Design the hook by which slings lift a complete, oil-filled transformer.

- Four hooks a transformer, 240 a year.
- Mass 7,400 kg. Assume that two opposite hooks carry it all: 7,400 × 9.81/2 = 36.3 kN each.
- The hook sits against the tank's upright side wall, under its rim. Measure from the corner where these meet.
- Rim and cover stand 72 mm out from the wall, above the hook.
- Rim bolts stand 46 mm out. The nearest is 24.5 mm to one side of the hook's middle plane, with a washer of 24 mm under the rim.
- On the other side, 1.1 mm from the middle plane, the wall begins to bend round the tank's corner, with an outside radius of 14.35 mm.
- An oil pipe of 88.9 mm runs past along the front wall, its axis 180 mm out and 130 mm down.
- Stands indoors.

Each hook has to pass 36.3 kN into wall and rim from a narrow place between bolts and an oil pipe. A flat profile does this without bending or machining: it is plasma-cut from 19.05 mm mild steel plate, ground round at the throat, welded on and painted.

- **Root.** The back edge is 120 mm high. The weakest section lies 42 mm out, where the throat leaves 50 mm of plate. A pull at the throat's outer side, 72 mm out, gives 36,300 × 30/(19.05 × 50²/6) = 137 MPa there, without the rim's help. The wall's bend leaves a gap of up to 2.7 mm behind one face of the plate; make the fillet weld there larger by as much.
- **Throat.** It is 36 mm wide and opens downward, so a sling is pushed up into it. Its top is rounded to 17 mm. The loaded sling bends round its edges on both faces, and square ones could cut it. They are rounded to 5 mm, from under the lip to 38 mm below the throat's top on the root's side. Grind them before the hook is painted, with a smooth run-out at both ends, and put a sleeve on the sling in the throat. The rounding takes 5% off the weakest section's modulus, which raises the 137 MPa to 145 MPa.
- **Lip.** It is 28 mm wide and reaches 26 mm below the throat's top. It keeps the sling in, which leans outward round the rim.
- **Clearances.** The plate passes the nearest washer by 3 mm. That is too little for a fillet weld to the rim, so on that face leave the weld out from 30 to 62 mm out; the pull presses the plate against the rim there. Its reach of 100 mm leaves 58 mm to the oil pipe.

A weak spot I accept: the sling bears on the edge of rim and cover, and needs a corner guard there.

CAD program (FreeCAD, mm):

```python
"""Lifting hook."""

import math

import FreeCAD as App
import Part
from FreeCAD import Vector

T19 = 19.05
HOOK_REACH = 100
HOOK_H = 72
HOOK_ROOT = 120
HOOK_THROAT = 36
SLING_R = 5  # on the edges that the loaded sling bends round


def outline(points):
    """A closed face through square (u, v) corners; (u, v, r) is rounded."""
    corners = [Vector(p[0], p[1], 0) for p in points]
    arcs = []
    for i, p in enumerate(points):
        corner = corners[i]
        r = p[2] if len(p) == 3 else 0
        back = (corners[i - 1] - corner).normalize()
        ahead = (corners[(i + 1) % len(corners)] - corner).normalize()
        middle = corner + (back + ahead) * (r * (1 - math.sqrt(0.5)))
        arcs.append((corner + back * r, middle, corner + ahead * r, r))
    edges = []
    for i, (start, middle, end, r) in enumerate(arcs):
        edges.append(Part.LineSegment(arcs[i - 1][2], start).toShape())
        if r:
            edges.append(Part.Arc(start, middle, end).toShape())
    return Part.Face(Part.Wire(edges))


inner, outer, r = 36, 36 + HOOK_THROAT, HOOK_THROAT / 2 - 1
profile = outline([(0, 0), (HOOK_REACH, 0, 10), (HOOK_REACH, -HOOK_H, 10), (outer, -HOOK_H, 6), (outer, -46, r), (inner, -46, r),
                   (inner, -HOOK_ROOT, 20), (0, -HOOK_ROOT)])

plate = profile.extrude(Vector(0, 0, T19))

# A fillet runs on round every smooth corner, so the throat and the lip's tip are rounded apart from the rest, whose edges stay square for the welds
zone = Part.makeBox(HOOK_THROAT + 24, HOOK_H - 46 + 24, 3 * T19, Vector(inner - 12, -HOOK_H - 12, -T19))
throat = plate.common(zone)
throat = throat.makeFillet(SLING_R, [edge for edge in throat.Edges if isinstance(edge.Curve, Part.Circle)])

result = plate.cut(zone).fuse(throat).removeSplitter()
Part.show(result)
```
